Each of a floor robot's two drive wheels needs a centre between its soft tyre (68 mm outside, 57 mm inside, 16 mm wide) and a hexagonal output shaft, 6 mm across flats at its root and tapering by 0.6 degrees a side toward its end. With z measured outboard from the wheel's mid-plane, the shaft reaches from a bearing's inner ring at z 6.5 (10.6 mm outside, in a 13.5 mm opening) to z -0.4, and has a screw hole in its end. A fixed boss 20 mm across reaches inward to z 5. The wheel carries 11 N, turns at 85 rpm and sees 0.4 N m at peak, among dust and water. One million hubs are needed a year.

The shaft and the tyre fix the inside and outside, which leaves the structure between them. ABS is stiff enough, and the TPE tyre can be moulded straight over its rim.

A 2 mm web in the mid-plane joins the rim to a central boss. The rim is about 2 mm thick and largest in the middle, where the mould parts and the tyre hides the parting line. Six ribs stiffen the web on the outboard side. They end at z 4.5, which is 0.5 mm short of the fixed boss.

The hexagonal socket is 6.1 mm across at its mouth, tapers with the shaft and grips 6.9 mm of it. At 0.4 N m the pressure at its corners is about 10 MPa. The socket's floor lies 0.6 mm beyond the shaft's end, so an axial screw pulls the hub's shoulder against the bearing ring and not against the shaft.

The part in build123d (millimetres):

```python
"""Wheel hub. Origin in the middle of the wheel."""

from math import cos, radians, sin, sqrt
from build123d import *

DRAFT = 1
RIB_DRAFT = 0.6
COVE = 1                                        # radius of inside corners between walls
CLEAR_S = 2.5
TYRE_W = 16
TRACK = 235
RIM_R = 28.5
ARM_Y = 127
HEX = 6
ADD = Mode.ADD
CUT = Mode.SUBTRACT
SIDE = Plane.XZ                                 # for profiles in x and z


def polar(r, angle, about=(0, 0)):
    return about[0] + r * cos(radians(angle)), about[1] + r * sin(radians(angle))


def poly(points, r=0):
    """A polygon; a third number rounds that corner, r all the others."""
    face = Face(Wire.make_polygon([p[:2] for p in points]))
    for p in points:
        if radius := p[2] if len(p) > 2 else r:
            face = face.fillet_2d(radius, [face.vertices().sort_by_distance((*p[:2], 0))[0]])
    return face


def rect(x0, x1, y0, y1, r=0):
    (x0, x1), (y0, y1) = sorted((x0, x1)), sorted((y0, y1))
    return poly([(x0, y0), (x1, y0), (x1, y1), (x0, y1)], r)


def pad(at, length, width, angle=0, r=0):
    return rect(-length / 2, length / 2, -width / 2, width / 2, r).moved(Location(at, angle))


def disc(at, d):
    return Face(Wire.make_circle(d / 2, Plane((*at, 0))))


def discs(spots, d):
    return [disc(at, d) for at in spots]


def hexagon(across):
    return poly([polar(across / sqrt(3), a) for a in range(0, 360, 60)])


def prisms(sketches, z0, z1, draft=DRAFT, on=Plane.XY):
    """Each sketch extruded from z0 to z1, narrowing by the draft (widening, if that is negative)."""
    way, out = (0, 0, 1 if z1 > z0 else -1), []
    for sketch in sketches if isinstance(sketches, list) else [sketches]:
        solid = extrude(sketch.moved(Pos(0, 0, z0)), abs(z1 - z0), way, mode=Mode.PRIVATE).solid()
        if draft:
            solid = solid.draft([f for f in solid.faces() if abs(f.normal_at().Z) < 0.5], Plane((0, 0, z0), z_dir=way), draft)
        out.append(solid.moved(on.location))
    return out


def pull(sketches, z0, z1, draft=DRAFT, mode=ADD, on=Plane.XY):
    add(prisms(sketches, z0, z1, draft, on), mode=mode)


def bore(spots, d, z0, z1, on=Plane.XY):
    pull(discs(spots, d), z0, z1, 0, CUT, on)


def ring(profile, at=(0, 0)):
    """A profile in r and z, revolved about the upright through `at`."""
    return revolve(poly(profile).moved(SIDE.location), Axis.Z, mode=Mode.PRIVATE).solid().moved(Pos(*at))


def spin(profile, at=(0, 0), mode=ADD):
    add(ring(profile, at), mode=mode)


WHEEL_Z = TRACK / 2 - ARM_Y


def rim_outline():
    half = TYRE_W / 2
    return [(RIM_R - 0.15, -half), (RIM_R, 0), (RIM_R - 0.15, half)]


half, shoulder = TYRE_W / 2, -3 - WHEEL_Z
with BuildPart() as part:
    spin([(0, -3), (5.2, -3), (5.3, -1, COVE), (RIM_R - 2, -1, COVE), (RIM_R - 1.85, -half), *rim_outline(), (RIM_R - 1.85, half), (RIM_R - 2, 1, COVE), (5.3, 1, COVE), (5.15, shoulder), (0, shoulder)])
    pull([pad(polar(16, a), 22, 1.4, a) for a in range(0, 360, 60)], 0, 4.5)
    pull(hexagon(HEX + 0.1), shoulder, -1, RIB_DRAFT, CUT)
    bore([(0, 0)], CLEAR_S, -3, 0)

result = part.part
```
